A 50 W servo motor and a strain wave reducer have to become one unit that slides into a robot's elbow casting. Design the piece between them. Datum is the reducer's back face.

The reducer has a 34 mm bore, a 70 mm rim with six M3 clearance holes on a 63 circle, and an O-ring in its back whose groove runs from 39.6 to 44 mm in diameter. The motor has a spigot 30 across and 2 high, four M3 screws on a 46 circle that reach 5 mm past its flange, and an 8 mm shaft 21 long. The shaft's tip must end 12 mm inside the reducer. The casting has a 55 mm bore and threads for the reducer's six screws. Grease must not reach the motor; a lip seal of 8 by 16 by 4 is in stock. All three must run true to each other.

True running decides the process: I turn the piece from 6061 in two chuckings, then drill and tap it.

With 21 mm of shaft and its tip 12 mm inside, the motor's face lies 9 mm behind the reducer. I split that into a 6 mm rim, clamped between reducer and casting by the six M3 screws, and a 3 mm spigot for the 55 mm bore. A 2 mm pilot centres the reducer, and a 30 mm recess the motor. Each fit has 0.04 mm of play, so the unit slips together by hand.

The seal sits in a 16 mm seat behind the motor's recess, with an 11 mm hole for the shaft beyond it.

The motor's M3 threads are blind. Their circle runs along the edge of the O-ring's groove, and holes right through would let grease past the ring.

The model, in CadQuery:

```python
"""Roll motor flange."""

import math
import cadquery as cq

PITCH = {2.5: 0.45, 3: 0.5, 4: 0.7, 5: 0.8, 6: 1, 8: 1.25, 10: 1.5, 12: 1.75, 16: 1.5}
CORE = {2.5: 2.05, 3: 2.5, 4: 3.3, 5: 4.2, 6: 5, 8: 6.8, 10: 8.5, 12: 10.2, 16: 14.5}
CLEAR = {2.5: 2.9, 3: 3.4, 4: 4.5, 5: 5.5, 6: 6.6, 8: 9, 10: 11}
DRILL_POINT = 118
TAP_RUN_OUT = 2.5  # pitches of core hole under a thread
LEAD_IN = 0.5


def polar(r, angle):
    return (r * math.cos(math.radians(angle)), r * math.sin(math.radians(angle)))


def circle(n, pcd, start=0):
    return [polar(pcd / 2, start + 360 * k / n) for k in range(n)]


def tapped(m, reach):
    """Threads for a screw that goes in so far, or through a wall of that thickness."""
    depth = math.ceil(2 * (reach + 2 * PITCH[m])) / 2
    core, deep = CORE[m] / 2, depth + TAP_RUN_OUT * PITCH[m]
    tip = deep + core / math.tan(math.radians(DRILL_POINT / 2))
    return spin([(0, 0), (m / 2, 0), (m / 2, depth), (core, depth), (core, deep), (0, tip)])


def spin(profile):
    """Revolves a profile of (radius, height) about z."""
    return cq.Workplane("XZ").polyline(profile).close().revolve(360, (0, 0, 0), (0, 1, 0))


MOTOR_FLANGE, MOTOR_PCD, MOTOR_M, MOTOR_SPIGOT = 5, 46, 3, 30
SPIGOT_HIGH = 2
GEAR_BRIM, GEAR_PCD, GEAR_N, GEAR_M, GEAR_PILOT = 70, 63, 6, 3, 34
FLANGE_T, DRIVE_SPIGOT = 6, 55
SHAFT, SEAL, SEAL_W = 8, 16, 4
DRIVE_SPIGOT_L, SLIP = 3, 0.04  # a slip fit's clearance comes off the flange's spigot and pilot, and widens its recess for the motor


def motor_flange_profile():
    """The reducer's back lies on z = 0."""
    c = LEAD_IN
    spigot, pilot, recess, brim = (DRIVE_SPIGOT - SLIP) / 2, (GEAR_PILOT - SLIP) / 2, (MOTOR_SPIGOT + SLIP) / 2, GEAR_BRIM / 2
    floor = motor_face + SPIGOT_HIGH + 0.5
    return [
        (recess + c, motor_face),
        (spigot - c, motor_face),
        (spigot, motor_face + c),
        (spigot, -FLANGE_T),
        (brim, -FLANGE_T),
        (brim, 0),
        (pilot, 0),
        (pilot, SPIGOT_HIGH - c),
        (pilot - c, SPIGOT_HIGH),
        (SHAFT / 2 + 1.5, SPIGOT_HIGH),
        (SHAFT / 2 + 1.5, floor + SEAL_W),
        (SEAL / 2, floor + SEAL_W),
        (SEAL / 2, floor + c),
        (SEAL / 2 + c, floor),
        (recess, floor),
        (recess, motor_face + c),
    ]


motor_face = -FLANGE_T - DRIVE_SPIGOT_L
motor_holes = circle(4, MOTOR_PCD, 45)
brim_holes = circle(GEAR_N, GEAR_PCD, 180 / GEAR_N)

part = spin(motor_flange_profile())

thread = tapped(MOTOR_M, MOTOR_FLANGE)
for x, y in motor_holes:
    part = part.cut(thread.translate((x, y, motor_face)))

result = (
    part.copyWorkplane(cq.Workplane("XY"))
    .pushPoints(brim_holes)
    .hole(CLEAR[GEAR_M])
)
```
